- Covers the place where the power lead enters a servo motor, presses its seal down and takes any pull on the lead. Datum: the motor's flat seat, Z up; the lead leaves toward -X.
- Two M2 x 5 pan-head screws at (0, ±7.5); they need 2 mm in the motor.
- Lead: 6.4 mm across, axis at Z 5. Its cores turn down through a 7.4 mm square window centred at X 0.8.
- Rubber seal: a sole 1.5 thick, to be held at 1.2, with a slot 4.2 wide from each screw out to the side, and an arched bush of 4.45 mm radius round the lead, to be squeezed by 0.25.
- Clamp crimped on the lead, X -9.7 to -6.7: band 6.8 across, two ears 11.2 wide over all and 2 high, each a loop of the 0.4 band with a hollow of 1.6 x 1.2.
- Pull on the lead: 50 N. A push or twist must also stop here.
- Room: 21 wide, 15 high, ending at X 7.5.
- IP65, flame-retardant, 20,000 a year.

The pull must end in something hard, since the rubber only seals. PBT with 30% glass, V0 grade, is injection-moulded, and one tool forms the roof, the notch and the clamp's pocket.

Two ribs cross the room with the clamp's ears between them, 0.1 mm free on each side at the pocket's mouth and, because of its draft, 0.04 at the top of the band. The lead's notch there is 6.5 mm wide and the ears 11.2, so they can't pass. The ears are hollow, so at 50 N they press on about 2 x (2.35 x 2 - 1.6 x 1.2) = 5.6 mm², or 9 MPa, which is little for this PBT. A roof over the ears stops a twist.

The screws clamp through solid feet, 4 mm across and 1.2 high, which stand on the metal. The sole is therefore squeezed by 20% however hard the screws are driven. The heads sit on shoulders at 3 mm, which leaves 2 mm of screw for the motor.

The walls are 1.4 mm, and 1.2 round the screw recesses, with 1° of draft. Over the clamp's ears, a full roof would be up to 4.9 mm thick and likely to sink or hold voids. A groove 2.8 mm wide therefore crosses the roof from side to side and leaves 1.4 mm over the ears and the band. It starts behind the front wall and its rib, which are 2.4 mm thick together and take the pull, and ends 1.4 mm short of the room. Its draft is 0.5°, like that of the ribs. Sides and rear slope up to a roof at 11 mm. The room opens downward, the screw recesses and the groove upward, so the tool needs no slides.

CAD program (build123d, mm):

```python
"""Power cap."""

import math
from build123d import *

SMALL_HOLE = 2.2
CAP_HALF, CAP_TOP_HALF, CAP_WALL, CAP_DRAFT = 9.7, 5.7, 1.4, 1
CAP_RECESS_D, CAP_SCREW_Y = 4.8, 7.5
CAP_FOOT_D = 4
BUSH_OUT = 1.4
BUSH_IN = 1.4
SOLE, SOLE_FREE = 1.2, 1.5                          # the seal's sole as squeezed and as moulded
CLAMP_X, CLAMP_L, CLAMP_T, CLAMP_BITE, CLAMP_EAR_H, CLAMP_PLAY = 2.5, 3, 0.4, 0.2, 2, 0.1
JACKET_IN = CLAMP_X + CLAMP_L + 1
POWER_CAP = dict(z=47.5, height=11, shoulder=3, rear=(6.6, 3.9), lead=6.4, lead_z=5, bush=4.2, ears=11.2, outlet=(-12.2, 0, 0),
                 plan=[(-12.2, -CAP_HALF), (3.4, -CAP_HALF), (6.8, -5.7), (6.8, 5.7), (3.4, CAP_HALF), (-12.2, CAP_HALF)])
LOW = (Align.CENTER, Align.CENTER, Align.MIN)


def polar(r, angle):
    return r * math.cos(math.radians(angle)), r * math.sin(math.radians(angle))


def slope(angle):
    return math.tan(math.radians(angle))


def both_sides(half):
    """The corners of an outline that is symmetric about X, from those above it."""
    return [*half, *((x, -y, *r) for x, y, *r in reversed(half) if abs(y) > 1e-9)]


def outline(corners, plane=Plane.XY):
    """A sketch through corners (x, y), or (x, y, radius) where they are rounded."""
    area = sum(a[0] * b[1] - b[0] * a[1] for a, b in zip(corners, [*corners[1:], corners[0]]))
    with BuildSketch(plane) as sketch:
        Polygon(*[c[:2] for c in corners[::1 if area > 0 else -1]], align=None)
        for x, y, *radius in corners:
            if radius:
                fillet(sketch.vertices().sort_by_distance((x, y, 0))[0], radius[0])
    return sketch.sketch


def drafted(sketch, length, angle):
    """A sketch extruded up or down along Z, its walls leaning in by the draft angle."""
    base, way = sketch.faces()[0].center().Z, (0, 0, math.copysign(1, length))
    with BuildPart() as part:
        extrude(sketch, abs(length), dir=way)
        draft([f for f in part.faces() if abs(f.normal_at().Z) < 0.5], Plane((0, 0, base), z_dir=way), angle)
    return part.part


def ridges(solid):
    """The sharp outside edges of a solid: on a core, they would leave notches in the moulding."""
    found = []
    for edge in solid.edges():
        normals = [face.normal_at(edge @ 0.5) for face in solid.faces() if edge in face.edges()]
        if len(normals) == 2 and normals[0].dot(normals[1]) < 0.9 and not solid.is_inside(edge @ 0.5 + (normals[0] - normals[1]).normalized() * 0.05):
            found.append(edge)
    return ShapeList(found)


CAP_SCREWS = [(0, CAP_SCREW_Y), (0, -CAP_SCREW_Y)]


def outlet(cap):
    """Where the lead enters a cap: on its front wall, with X pointing inward."""
    x, y, turn = cap["outlet"]
    return Pos(x, y) * Rot(0, 0, turn)


def cap_plan(cap, z, inset=0):
    with BuildSketch(Plane.XY.offset(z)) as sketch:
        add(outline(cap["plan"]))
        if inset:
            offset(amount=-inset, kind=Kind.INTERSECTION)
        fillet(sketch.vertices(), 0.6)
    return sketch.sketch


def flank(cap, low, high, inset):
    """A sloping wall, from low at the shoulder to high at the top: where it stands at each height."""
    lean = (low - high) / (cap["height"] - cap["shoulder"])
    return lambda z: low - lean * (z - cap["shoulder"]) - inset * math.hypot(1, lean)


def cap_body(cap, inset=0):
    """A roof with sloping sides and rear; with an inset, the room under it."""
    top, side, rear = cap["height"] - inset, flank(cap, CAP_HALF, CAP_TOP_HALF, inset), flank(cap, *cap["rear"], inset)
    with BuildPart() as part:
        add(drafted(cap_plan(cap, SOLE, inset), cap["height"], CAP_DRAFT))
        extrude(outline([(side(0), 0), (side(top), top, 0.8), (-side(top), top, 0.8), (-side(0), 0)], Plane.YZ.offset(-20)), 40, mode=Mode.INTERSECT)
        wedge = [(rear(0), 0), (rear(top - 0.5), top - 0.5, 1), (rear(top) - 2.5, top + 1), (20, top + 1), (20, 0)]
        extrude(outline(wedge, Plane.XZ.offset(-20)), 40, mode=Mode.SUBTRACT)
    return part.part


def arch(cap, grow, floor):
    """The section of the notch that holds the seal's bush, and of those over the clamp and the lead."""
    r, lean = cap["bush"] + grow, 2
    side, rise = polar(r, lean)
    foot = side + (cap["lead_z"] + rise - floor) * slope(lean)
    with BuildSketch(Plane.YZ.offset(-BUSH_OUT)) as sketch:
        with BuildLine():
            Polyline((-side, cap["lead_z"] + rise), (-foot, floor), (foot, floor), (side, cap["lead_z"] + rise))
            ThreePointArc((side, cap["lead_z"] + rise), (0, cap["lead_z"] + r), (-side, cap["lead_z"] + rise))
        make_face()
    return outlet(cap) * sketch.sketch


def inward(cap):
    return (*polar(1, cap["outlet"][2]), 0)


def recess_outline(z, side, grow):
    """The recess round one screw's head, open to that side."""
    with BuildSketch(Plane.XY.offset(z)) as sketch:
        with Locations((0, side * (CAP_SCREW_Y + 3))):
            SlotCenterToCenter(6, CAP_RECESS_D + 2 * grow, rotation=90)
    return sketch.sketch


def across(cap, start, end, z, height):
    """A drafted slab across the outlet, from start to end along it."""
    return drafted(outlet(cap) * outline(both_sides([(start, 2 * CAP_HALF), (end, 2 * CAP_HALF)]), Plane.XY.offset(z)), height, CAP_DRAFT / 2)


def tunnel(cap, radius, start, end):
    """An arch of that radius over the lead, open toward the sole."""
    with BuildPart() as part:
        extrude(arch(cap, radius - cap["bush"], SOLE), 2 * JACKET_IN, dir=inward(cap))
        add(across(cap, start, end, SOLE, cap["height"]), mode=Mode.INTERSECT)
    return part.part


def anchorage(cap):
    """Two ribs across the cap's room, with a roof over the clamp's ears between them."""
    start, end, floor, jacket = CLAMP_X - CLAMP_PLAY, CLAMP_X + CLAMP_L + CLAMP_PLAY, SOLE_FREE + 0.1, cap["lead"] / 2
    with BuildPart() as part:
        add(across(cap, BUSH_IN - 0.5, JACKET_IN + 0.1, cap["height"], floor - cap["height"]))
        add(across(cap, start, end, SOLE, cap["lead_z"] + CLAMP_EAR_H / 2 + CLAMP_PLAY - SOLE), mode=Mode.SUBTRACT)
        add(tunnel(cap, jacket - CLAMP_BITE + CLAMP_T + CLAMP_PLAY, start, end), mode=Mode.SUBTRACT)
    return part.part


def coring(cap):
    """A groove across the roof that leaves one wall over the clamp and its ears. It starts behind the front rib, clear of the bush's notch."""
    ears, band = cap["lead_z"] + CLAMP_EAR_H / 2 + CLAMP_PLAY, cap["lead"] / 2 - CLAMP_BITE + CLAMP_T + CLAMP_PLAY
    groove = across(cap, CLAMP_X - CLAMP_PLAY, JACKET_IN + 0.1 - CAP_WALL, cap["height"], ears + CAP_WALL - cap["height"])
    with BuildPart() as part:
        add(groove.fillet(0.35, groove.faces().sort_by(Axis.Z)[0].edges()))
        extrude(arch(cap, band + CAP_WALL - cap["bush"], SOLE), 2 * JACKET_IN, dir=inward(cap), mode=Mode.SUBTRACT)
    return part.part


def cap_room(cap):
    """What the core forms under a cap: its room, less the two screw towers and the anchorage, and the notches for bush and lead."""
    with BuildPart() as part:
        add(cap_body(cap, CAP_WALL))
        fillet(ridges(part.part).filter_by_position(Axis.Z, SOLE + 0.05, cap["height"]), 0.5)
        for side in (-1, 1):
            add(drafted(recess_outline(cap["height"], side, 1.3), -cap["height"], CAP_DRAFT), mode=Mode.SUBTRACT)
        add(anchorage(cap), mode=Mode.SUBTRACT)
        add(tunnel(cap, cap["bush"], -BUSH_OUT, BUSH_IN + CLAMP_PLAY))
        add(tunnel(cap, cap["lead"] / 2 + 0.05, 0, JACKET_IN + 1))
    return part.part


cap = POWER_CAP

with BuildPart() as part:
    add(cap_body(cap))
    add(cap_room(cap), mode=Mode.SUBTRACT)
    add(coring(cap), mode=Mode.SUBTRACT)
    for side in (-1, 1):
        recess = drafted(recess_outline(cap["height"], side, 0.1), cap["shoulder"] - cap["height"], CAP_DRAFT)
        add(recess.fillet(0.35, recess.faces().sort_by(Axis.Z)[0].edges()), mode=Mode.SUBTRACT)
    with Locations(*CAP_SCREWS):
        Cylinder(CAP_FOOT_D / 2, SOLE, align=LOW)
        Hole(SMALL_HOLE / 2)

result = part.part
```
